- Lets an air plunger lock a motor shaft at one angle, within 1 degree overall, and carries two signal rings. 300 a year; dry.
- Datum: shaft shoulder. Behind it: 21.96 mm seat, circlip at 17 mm, 6 x 6 x 14 mm key at 0 degrees, centred at 7.5 mm, top at radius 13.5 mm.
- Plunger: 8 mm pin, tip bevelled 1.5 mm, at 270 degrees and 13.15 mm. Its tip moves from radius 41.5 to 34.5 mm and must catch from 4 degrees off.
- Magnet ring, 0 to 2.5 mm: 32.3 mm bore with a flat 14.1 mm out at 180 degrees.
- Toothed disc, 2.5 to 3.5 mm: 32.1 mm bore, three M3 screws at radius 27 mm, 90, 210 and 330 degrees.
- Optical switches reach in to radius 33.3 mm, up to 9.5 mm.
- Holds 5 N m; a late catch may reach 56 N m, an estimate.

The notch is 8.2 mm wide for the 8 mm pin: 0.1 mm of play each way at 36 mm radius is 0.16 degrees. At the 80 mm rim, 45 degree lead-ins widen it by 1.15 mm a side, so the bevelled tip enters up to 2.75 mm off centre, about 4 degrees. The notch is 7 mm deep, so the pin stops 1.5 mm above its floor.

A 32 mm hub, with one flat, centres both signal rings. A 62 mm step backs the toothed disc and stays 2.3 mm inside the optical switches. The notched rim starts at 10.5 mm, 1 mm behind them.

A late catch presses the key's straight 8 mm with about 56,000 / 12 / (8 × 2.9) = 200 MPa. Aged 17-4PH yields near 1,000 MPa. An M4 set screw bears on the key, so the disc can't rattle.

It is turned from aged bar; the notch is milled and the keyway broached.

CAD program (build123d, mm):

```python
"""Index disc."""

import math
from build123d import *

PITCH = {3: 0.5, 4: 0.7, 5: 0.8, 6.35: 1.27, 16: 1.5}
TAP_DRILL = {3: 2.5, 4: 3.3, 5: 4.2, 6.35: 5.1, 16: 14.5}
EDGE = 0.5  # usual chamfer
DISC_SEAT, DISC_KEY, KEY_Z = 22, (6, 14, 3.5), 206.5
KEYWAY_TO = DISC_SEAT / 2 + 2.8
DISC_Z, DISC_H, DISC_D, DISC_T, DISC_STEP_D = 199, 17, 80, 6.5, 62
DISC_HUB_D = 32
RING_T = 2.5
RING_FLAT = 14
DISC_SCREW_R = 27
DISC_TAP = 6
SET_SCREW_Z = KEY_Z - DISC_Z
NOTCH_W, NOTCH_DEPTH, NOTCH_R, NOTCH_LEAD = 8.2, 7, 2.5, 1.5
TACH_T = 1


def radial(r, angle, *z):
    return (r * math.cos(math.radians(angle)), r * math.sin(math.radians(angle)), *z)


def circle(r, count, start=45):
    return [radial(r, start + 360 * i / count) for i in range(count)]


DISC_SCREWS = circle(DISC_SCREW_R, 3, 90)
UP = (Align.CENTER, Align.CENTER, Align.MIN)


def boss(d, low, high, mode=Mode.ADD):
    with Locations((0, 0, low)):
        Cylinder(d / 2, high - low, align=UP, mode=mode)


def bore(d, low, high):
    boss(d, low, high, Mode.SUBTRACT)


def tapped(size, depth):
    """Blind thread, drilled three pitches deeper."""
    Hole(size / 2, depth)
    Hole(TAP_DRILL[size] / 2, depth + 3 * PITCH[size])


def rims(piece, *places):
    """The round edges at these (diameter, height)."""
    return [e for e in piece.edges().filter_by(GeomType.CIRCLE) for d, z in places
            if abs(2 * e.radius - d) < 1e-4 and (e.arc_center - Vector(0, 0, z)).length < 1e-4]


def side(r, angle, z):
    """Plane on a round wall: x along the wall, y up, z outward."""
    return Plane(radial(r, angle, z), x_dir=radial(1, angle + 90, 0), z_dir=radial(1, angle, 0))


def notch_face():
    with BuildSketch() as notch:
        with Locations((0, -DISC_D / 2)):
            RectangleRounded(NOTCH_W, 2 * NOTCH_DEPTH, NOTCH_R)
        with Locations((0, -DISC_D / 2 - NOTCH_R)):
            RegularPolygon(NOTCH_W / 2 + NOTCH_LEAD + NOTCH_R, 4)  # leads the plunger in
    return notch.sketch


step, rim, notch = RING_T + TACH_T, DISC_H - DISC_T, notch_face()
with BuildPart() as disc:
    boss(DISC_HUB_D, 0, step)
    boss(DISC_STEP_D, step, rim)
    boss(DISC_D, rim, DISC_H)
    Hole(DISC_SEAT / 2)
    chamfer(rims(disc, (DISC_HUB_D, 0), (DISC_SEAT, 0), (DISC_D, rim), (DISC_D, DISC_H)), EDGE)
    with BuildSketch(Plane.XY.offset(rim)):
        add(notch)
    extrude(amount=DISC_T, mode=Mode.SUBTRACT)
    Box(KEYWAY_TO, DISC_KEY[0], DISC_H, align=(Align.MIN, Align.CENTER, Align.MIN), mode=Mode.SUBTRACT)  # DIN 6885 keyway
    with Locations((0, 0, step)), Locations(DISC_SCREWS):
        tapped(3, DISC_TAP)
    with Locations((-RING_FLAT, 0)):  # flat for the magnet ring
        Box(DISC_HUB_D, DISC_HUB_D, RING_T, align=(Align.MAX, Align.CENTER, Align.MIN), mode=Mode.SUBTRACT)
    with Locations(side(0, 0, SET_SCREW_Z)):  # set screw over the key
        bore(4, 0, DISC_D / 2)

result = disc.part
```
